- Keeps loose leads in a battery box off a spinning encoder ring and shaft end.
- Datum: the face of the mounting plate, which has a 43.8 mm bore on the shaft's axis.
- The ring is 40.8 across for the first 10 mm from the plate, then 27 across up to 18 mm, where the shaft also ends. It turns at about 510 rpm.
- A fixed reader, 35 wide and 10 high, stands on the plate with its face 20.6 mm from the axis. It must see the ring.
- M3 threads in the plate: two, 31 mm from the axis, at 120 degrees either side of the reader.
- Other screw heads, 7 across, stand 36 mm from the axis at 60, 180 and 300 degrees from the reader.
- Load: only leads that lean on it.
- 200 a year.

A cup does the whole job. Its inside is 44.4 across and 19 deep, which leaves 1.8 mm round the ring and 1 mm beyond the shaft's end.

The reader needs a window. It is 28 wide and 10.5 high, narrower than the 35 mm reader, so the reader itself closes it and the cut wall stops about 1 mm short of the reader's face. Above the window the wall runs full circle and ties the cup together.

Two ears, 3 thick and 9 wide, reach the M3 threads and pass clear of the other screw heads.

Leads push lightly, so walls of 1.8 mm in PA12 are enough. Nylon is also kind to insulation, and the outer rim is chamfered by 1.5 mm. Cup, window and ears come out of one powder print with no mould, which suits 200 a year.

The part in CadQuery (millimetres):

```python
"""Encoder guard. A cup over the encoder's ring and the shaft's end, open only to the reader: it keeps the box's leads off them.
The plate's face is at z = 0, the cup stands from it towards -Z, and the reader lies towards +X."""

import math
import cadquery as cq

CLEAR = {3: 3.4, 4: 4.5, 5: 5.5, 6: 6.6, 8: 9, 10: 11}  # ISO 273 medium


def polar(r, degrees):
    return r * math.cos(math.radians(degrees)), r * math.sin(math.radians(degrees))


ENCODER_H, READER = 18, (25, 35, 10)
GUARD_R, GUARD_WALL, GUARD_EAR, GUARD_SCREWS = 24, 1.8, 3, [polar(31, 120), polar(31, -120)]

inner, deep = GUARD_R - GUARD_WALL, ENCODER_H + 1
guard = cq.Workplane("XY").circle(GUARD_R).extrude(-deep - GUARD_WALL).faces("<Z").edges().chamfer(1.5)
for x, y in GUARD_SCREWS:
    ear = (
        cq.Workplane("XY")
        .center(x / 2, y / 2)
        .slot2D(math.hypot(x, y) + 9, 9, math.degrees(math.atan2(y, x)))
        .extrude(-GUARD_EAR)
    )
    guard = guard.union(ear)

window = cq.Workplane("XY").center(GUARD_R, 0).rect(2 * GUARD_R, READER[1] - 7).extrude(-READER[2] - 0.5)
cavity = cq.Workplane("XY").circle(inner).extrude(-deep)
screws = cq.Workplane("XY").pushPoints(GUARD_SCREWS).circle(CLEAR[3] / 2).extrude(-GUARD_EAR)

result = guard.cut(window).cut(cavity).cut(screws)
```
